An indexing shaft stops every half turn, and a sensor must confirm that it has stopped in the right place. You design the target that turns with the shaft.

The shaft is 18 mm in diameter, with a 6 mm key whose top is 11.5 mm from the axis. The target is clamped endwise between two 28 mm spacers. At both rest positions the key is square to the sensor. The sensor is an M12 inductive type, looking radially inward, with its face 28.9 mm from the shaft's axis; it wants a gap of 0.8 to 1.0 mm. The signal must be on at rest and off once the shaft is 10° away, turning either way at 43 rpm. Expect coolant mist. We need 400 a year.

Two rest positions half a turn apart call for two vanes opposite each other, so one plate with a hub and two arms covers both. I laser it from 4 mm mild steel, which an inductive sensor sees well, and zinc-plate it.

The tips are at 28 mm radius, which gives the 0.9 mm gap. Each vane is 8 mm wide, so its edge passes the sensor's axis at asin(4/28) = 8.2° from rest, inside the 10° limit. The vane is narrower than the sensor's face, so the true switching angle has to be checked with the gap set.

The hub is 32 mm across, a little more than the spacers that clamp it. Its bore is 18.2 mm, and the keyway is 6.2 mm wide and reaches 12 mm from the axis, leaving at least 3.6 mm of steel outside it. The keyway lies square to the vanes, which fixes the timing.

CAD program (FreeCAD, mm):

```python
"""Count flag."""

import math

import FreeCAD as App
import Part
from FreeCAD import Vector

DRIVER_BORE = 18
COUNT_FLAG_W = 8
FLAG_HUB_R = 16
FLAG_T = 4
FLAG_R = 28
FLAG_BORE = DRIVER_BORE + 0.2
FLAG_KEYWAY = (6.2, 12)


def flag_seat(length):
    """Bore and keyway for the indexing shaft."""
    width, top = FLAG_KEYWAY
    bore = Part.makeCylinder(FLAG_BORE / 2, length)
    keyway = Part.makeBox(top, width, length, Vector(0, -width / 2, 0))
    return bore.fuse(keyway)


width = COUNT_FLAG_W

# Where the vane's sides meet the hub and the outer circle
x = width / 2
root = math.sqrt(FLAG_HUB_R**2 - x**2)
tip = math.sqrt(FLAG_R**2 - x**2)

outline = Part.Wire([
    Part.Arc(Vector(x, -root, 0), Vector(FLAG_HUB_R, 0, 0), Vector(x, root, 0)).toShape(),
    Part.LineSegment(Vector(x, root, 0), Vector(x, tip, 0)).toShape(),
    Part.Arc(Vector(x, tip, 0), Vector(0, FLAG_R, 0), Vector(-x, tip, 0)).toShape(),
    Part.LineSegment(Vector(-x, tip, 0), Vector(-x, root, 0)).toShape(),
    Part.Arc(Vector(-x, root, 0), Vector(-FLAG_HUB_R, 0, 0), Vector(-x, -root, 0)).toShape(),
    Part.LineSegment(Vector(-x, -root, 0), Vector(-x, -tip, 0)).toShape(),
    Part.Arc(Vector(-x, -tip, 0), Vector(0, -FLAG_R, 0), Vector(x, -tip, 0)).toShape(),
    Part.LineSegment(Vector(x, -tip, 0), Vector(x, -root, 0)).toShape(),
])
vane = Part.Face(outline).extrude(Vector(0, 0, FLAG_T))
vane = vane.cut(flag_seat(FLAG_T))

result = vane
Part.show(result)
```
